On each side of the robot's head a round boss, 50 mm across, ends in a flat face. In its centre is a well 10 mm across and 49.5 mm deep, with an M5 cap screw at the bottom. That screw clamps the head's tilt.

Please design the cap that finishes the boss. It should look like part of the head, stay put when somebody knocks it, and stand no more than 8 mm proud. The tilt is set again whenever a station changes, with a 4 mm hexagon key, and the cap must not come off for that. It carries no load. Indoor use; 300 a year.

The cap hides the boss but must let the key in. It's a disc 50 mm across, flush with the boss, and 5 mm thick, with a 3 mm bevel round the outer edge so that a knock slides off.

A stub 9.7 mm across and 8 mm long enters the 10 mm well and centres the disc while the glue under it sets. Its end is bevelled to find the hole. A 5.5 mm hole runs through disc and stub. The key measures 4.6 mm across its corners, so it passes, and the hole guides it to the screw.

I print it in ABS, sand it and paint it like the head. It lies with its outer face on the print bed and the stub upward: the bevel rises at 45° and needs no supports, and the visible face comes out flat.

The model, in CadQuery:

```python
"""Ear."""

import cadquery as cq

CLEARANCE = {2: 2.4, 3: 3.4, 4: 4.5, 5: 5.5, 6: 6.6, 8: 9, 12: 13.5}
EAR_R = 25
EAR_T = 5
EAR_WELL = 10

ear = (
    cq.Workplane("XY")
    .circle(EAR_R)
    .extrude(EAR_T)
    .faces(">Z")
    .edges()
    .chamfer(3)
    .faces("<Z")
    .workplane()
    .circle(EAR_WELL / 2 - 0.15)
    .extrude(8)
    .faces("<Z")
    .edges()
    .chamfer(0.8)
)
ear = ear.faces(">Z").workplane().hole(CLEARANCE[5])  # the key's way to the head's clamp screw

result = ear
```
